Connects an upright motor to a bought worm in an oil-filled gearbox. 300 a year.

Heights are from the worm wheel's axis, up positive:
- Ball bearing 6001 from -37 to -29 mm, free to slide in its housing.
- Worm from -19 to +31 mm, bore 18 mm, with a 5 mm cross-pin hole at +25 mm.
- Ball bearing 6006 from +57 to +70 mm, which must locate the shaft both ways.
- Lip seal for a 30 mm shaft, from +83 to +90 mm.
- Motor shaft: 19 mm, its end at +78 mm, with a 6 mm key from +85 to +115 mm. It thickens to 20 mm at +118 mm.
- The worm, both bearings and the motor must come off for repair.
- 4.7 N m, 10 N m at starting; up to 3,000 rpm, both ways; 1.8 kN of end thrust.

The shaft grows from the bottom up, 12, 15, 18 and 26 mm, so the 6001 and the worm go on from below. The worm stops on the 26 mm shoulder and is pinned. A 36 mm collar and a circlip hold the 6006 between them, and this bearing takes the thrust both ways.

The top is a 19 mm socket, 42 mm deep, for the motor's shaft. A coupling would add length; here the motor just drops in on its key. The keyway is slotted 28 mm long, and in a blind hole the tool needs somewhere to run out, so a 25.6 mm undercut lies below it. The wall there is still 2.2 mm, and 10 N m twists it with only about 4 MPa.

The seal runs on the outside of that socket, and the key bears inside it. So the steel is 16MnCr5, turned, case hardened, then ground on the seats and in the socket.

The model, in FreeCAD:

```python
"""Worm shaft; z points up, and the worm wheel's axis is at z = 126."""

import FreeCAD as App
import Part
from FreeCAD import Vector

LEFT = Vector(-1, 0, 0)
LEAD_IN = 0.5


def stepped(start, *steps, edge=LEAD_IN):
    """A turned outline as (diameter, z), from steps (diameter, z at its end); every outer corner is chamfered."""
    line = []
    sizes = [0, *(d for d, _ in steps), 0]
    for before, (d, end), after in zip(sizes, steps, sizes[2:]):
        for other, z, along in ((before, start, 1), (after, end, -1)):
            c = min(edge, (d - other) / 2, (end - start) / 3)
            line += [(d - 2 * c, z), (d, z + along * c)][::along] if c > 0 else [(d, z)]
        start = end
    return line


CIRCLIPS = {30: (28.6, 1.5)}  # DIN 471: groove, thick


def grooved(outline, size, z):
    """The outline with a circlip's groove from z upward; its edges stay sharp."""
    floor, top = CIRCLIPS[size][0], z + CIRCLIPS[size][1] + 0.1
    below, above = [p for p in outline if p[1] < z], [p for p in outline if p[1] > top]
    return [*below, (below[-1][0], z), (floor, z), (floor, top), (above[0][0], top), *above]


WHEEL_Z = 126
WORM_FOOT, WORM_BEARING = 89, 183  # undersides of the 6001, which floats in its seat, and of the 6006, which locates the worm
MOTOR_FOOT = 247
WORM_Z, WORM_TOP, MOTOR_SHAFT = (WHEEL_Z - 19, WHEEL_Z + 19), MOTOR_FOOT - 5, 19
WORM_CLIP = WORM_BEARING + 13.05
WORM_SEAT, WORM_HUB, WORM_HUB_TOP = 18, 28, WORM_Z[1] + 12
WORM_PIN = (5, WORM_HUB + 1, Vector(WORM_HUB / 2, 0, WORM_HUB_TOP - 6))  # diameter, depth, mouth
WORM_SHAFT = grooved(stepped(WORM_FOOT, (12.01, WORM_FOOT + 8), (15, WORM_Z[0] - 4), (WORM_SEAT - 0.02, WORM_HUB_TOP), (26, WORM_BEARING - 7),
                             (36, WORM_BEARING), (30.01, WORM_CLIP + 0.8), (29.97, WORM_TOP), edge=0.3), 30, WORM_CLIP)
WORM_SOCKET = [(0, WORM_TOP - 42), (MOTOR_SHAFT, WORM_TOP - 42),
               (MOTOR_SHAFT, WORM_TOP - LEAD_IN), (MOTOR_SHAFT + 2 * LEAD_IN, WORM_TOP)]
WORM_KEYWAY = (6, 12.3, WORM_TOP - 28)
WORM_RELIEF = (25.6, WORM_KEYWAY[2] - 6, WORM_KEYWAY[2])  # the slotting tool runs out into this undercut


def turned(outside, inside):
    """A round piece, revolved from its half section."""
    corners = [(0, outside[0][1]), *outside, *inside[::-1], (0, outside[0][1])]
    half = Part.Face(Part.makePolygon([Vector(d / 2, 0, z) for d, z in corners]))
    return half.revolve(Vector(0, 0, 0), Vector(0, 0, 1), 360)


def keyway(width, top, z0, z1):
    return Part.makeBox(top, width, z1 - z0, Vector(0, -width / 2, z0))


worm = turned(WORM_SHAFT, WORM_SOCKET)

d, z0, z1 = WORM_RELIEF
worm = worm.cut(Part.makeCylinder(d / 2, z1 - z0, Vector(0, 0, z0)))
worm = worm.cut(keyway(*WORM_KEYWAY, WORM_TOP + 1))

d, depth, at = WORM_PIN
worm = worm.cut(Part.makeCylinder(d / 2, depth, at, LEFT))

result = worm
Part.show(result)
```
